This body is the last tilting link of a handling robot's wrist. It carries the tool drive. The datum is where the tilt axis (y) crosses the tool axis (x, forward).

- Tool reducer seats at x = 165: Ø176 spigot, sixteen M6 on Ø192, outside Ø206. Its motor is 130 mm square back to x = -70, then Ø80 to x = -112, and goes in from the front with its leads attached.
- Tilt reducer's output at y = 97: Ø140 spigot, twelve M12 on Ø112, an 8 mm locating pin at x = 40.
- Hollow trunnion at y = -96: Ø70 spigot, four M6 on Ø54. Its screws clamp a bearing spacer, Ø80 outside, against the rim at y = -103; its own end stays 0.5 mm clear. Leads of 9 and 6 mm enter through its Ø36 bore.
- The motor's rear must be reachable. A Ø140 lid with a gasket closes the back at x = -122: six M5 on Ø124.
- It tilts 125° each way between cheeks at y = ±108, in front of a Ø242 crosswise drum centred at x = -298.
- Peak torque: 4,000 N m about y, 2,500 N m about x.
- Coolant splash. 150 a year.

Two drives meet at right angles round a square motor, so I want one stiff hollow piece. Ductile iron, sand-cast with a core, gives that at 150 a year. Only the ends, pilots and holes are machined.

The room is 136 mm square, 3 mm clear of the motor on each side. Inside a Ø202 body that leaves 33 mm at the flats and about 16 mm at the corners. The M12 holes go into a flat, 19 mm deep, with 10 mm of iron left under them. By friction the twelve screws hold 12 × 59 kN × 0.15 × 0.056 m = 5.9 kN m, against 4.0.

A 26 mm wide channel for the leads runs from the trunnion and is open to the front, so motor and leads slide in together. It passes between the trunnion's screw holes with 3 mm to spare. A Ø104 opening at the back gives access to the motor's rear. The side clears the drum by about 20 mm at full tilt.

The part in CadQuery (millimetres):

```python
"""Tilt body."""

import cadquery as cq

LEAD = 1  # lead-in of bores and spigots
J5_FACE_Y = 97
J5_OUTPUT_R = 70
J5_OUTPUT_BOLT_R = 56
TILT_BEARING = (70, 110, 20)
TRUNNION_BOLT_R = 27
TRUNNION_BORE_R = 18
TILT_R, TILT_REAR, TILT_FRONT, TILT_BORE_R, TILT_NEAR_Y = 103, -122, 165, 88, -96
TRUNNION_PILOT = 7
J6_CASE_BOLT_R = 96
J6_CASE_BOLTS = 16
J6_MOTOR_FACE = -53


def along_x(x, way=1):
    return cq.Plane(origin=(x, 0, 0), xDir=(0, 0, 1), normal=(way, 0, 0))


def along_y(y, way=-1):
    """With way = -1 a sketch on this plane reads as x, z."""
    return cq.Plane(origin=(0, y, 0), xDir=(1, 0, 0), normal=(0, way, 0))


def outline(points):
    """A sketch inside straight lines between corners; a corner with a third number is rounded to that radius."""
    sketch = cq.Sketch().polygon([point[:2] for point in points + points[:1]])
    for point in points:
        if len(point) > 2:
            x, y, radius = point
            sketch = sketch.vertices(cq.selectors.NearestToPointSelector((x, y, 0))).fillet(radius).reset()
    return sketch


def turned(profile, plane):
    """Corners (radius, height) revolved about the plane's normal."""
    half = cq.Plane(origin=plane.origin, xDir=plane.xDir, normal=-plane.yDir)
    return cq.Workplane(half).placeSketch(outline(profile)).revolve(360, (0, 0, 0), (0, 1, 0))


def seat(radius, depth, plane):
    """A bore below the plane, with its lead-in."""
    return turned([(0, 0), (radius + LEAD, 0), (radius, -LEAD), (radius, -depth), (0, -depth)], plane)


def square(half, radius):
    return cq.Sketch().rect(2 * half, 2 * half).vertices().fillet(radius).reset()


J5_REDUCER = along_y(J5_FACE_Y, way=1)
J6_REDUCER = along_x(TILT_FRONT)
TILT_BACK = along_x(TILT_REAR, way=-1)
TILT_NEAR = along_y(TILT_NEAR_Y)
LID_R = 70
LID_BOLT_R = 62


def tilt_outside():
    body = turned([(0, TILT_REAR), (LID_R + 1, TILT_REAR), (LID_R + 1, TILT_REAR + 3), (TILT_R - 2, -78, 50),
                   (TILT_R - 2, TILT_FRONT - 42), (TILT_R, TILT_FRONT - 38), (TILT_R, TILT_FRONT), (0, TILT_FRONT)],
                  along_x(0))
    output = turned([(0, 40), (J5_OUTPUT_R + 11, 40), (J5_OUTPUT_R + 8, J5_FACE_Y + 6, 2), (0, J5_FACE_Y + 6)],
                    along_y(0, way=1))
    trunnion = turned([(0, 40), (50, 40), (46, TRUNNION_PILOT - TILT_NEAR_Y), (0, TRUNNION_PILOT - TILT_NEAR_Y)],
                      along_y(0))
    return body.union(output).union(trunnion)


def tilt_room():
    """The room of the J6 motor and its leads, running on through the mouths at both ends and at the trunnion."""
    mouth = TILT_FRONT + J6_MOTOR_FACE  # the leads' channel is open to the front, so that the motor slides in with them
    start = cq.Workplane("YZ", origin=(-72, 0, 0))
    room = start.placeSketch(square(68, 26)).extrude(mouth + 72)
    narrowing = start.placeSketch(
        square(68, 26),
        square(52, 46).moved(cq.Location(cq.Vector(0, 0, TILT_REAR + 14 + 72))),
    ).loft(combine=False)
    rear = cq.Workplane(along_x(-80)).circle(52).extrude(TILT_REAR - 40 + 80)
    front = turned([(0, mouth - 12), (TILT_BORE_R + 2, mouth - 12, 6), (TILT_BORE_R + 2, TILT_FRONT - 26),
                    (TILT_BORE_R, TILT_FRONT - 22), (TILT_BORE_R, TILT_FRONT + 40), (0, TILT_FRONT + 40)], along_x(0))
    channel = (
        cq.Workplane("XY", origin=(0, 0, -13))
        .placeSketch(outline([(mouth, -60), (mouth, -86), (-80, -86, 25), (-107, -50), (-107, -36), (-70, -36)]))
        .extrude(26)
    )
    trunnion = cq.Workplane(along_y(-60)).circle(TRUNNION_BORE_R).extrude(80)
    return room.union(narrowing).union(rear).union(front).union(channel).union(trunnion)


def tilt_casting():
    return (
        tilt_outside()
        .cut(tilt_room())
        .cut(cq.Workplane(J5_REDUCER).circle(J5_OUTPUT_R).extrude(12))
        .cut(cq.Workplane(TILT_NEAR).circle(TILT_BEARING[0] / 2).extrude(16))
    )


tilt = (
    tilt_casting()
    .cut(seat(J5_OUTPUT_R, 2, along_y(J5_FACE_Y + 6, way=1)))
    .cut(seat(TILT_BEARING[0] / 2, 2, along_y(TILT_NEAR_Y - TRUNNION_PILOT)))
    .cut(seat(TILT_BORE_R, 2, J6_REDUCER))
)

# J6 case
tilt = tilt.copyWorkplane(cq.Workplane(J6_REDUCER)).polarArray(J6_CASE_BOLT_R, 11.25, 360, J6_CASE_BOLTS).hole(6, 14)
# J5 output
tilt = tilt.copyWorkplane(cq.Workplane(J5_REDUCER)).polarArray(J5_OUTPUT_BOLT_R, 15, 360, 12).hole(12, 19)
# dowel
tilt = tilt.copyWorkplane(cq.Workplane(J5_REDUCER)).pushPoints([(40, 0)]).hole(8, 12)
# trunnion
tilt = tilt.copyWorkplane(cq.Workplane(TILT_NEAR)).polarArray(TRUNNION_BOLT_R, 45, 360, 4).hole(6, 14)
# lid
tilt = tilt.copyWorkplane(cq.Workplane(TILT_BACK)).polarArray(LID_BOLT_R, 30, 360, 6).hole(5, 10)

result = tilt
```
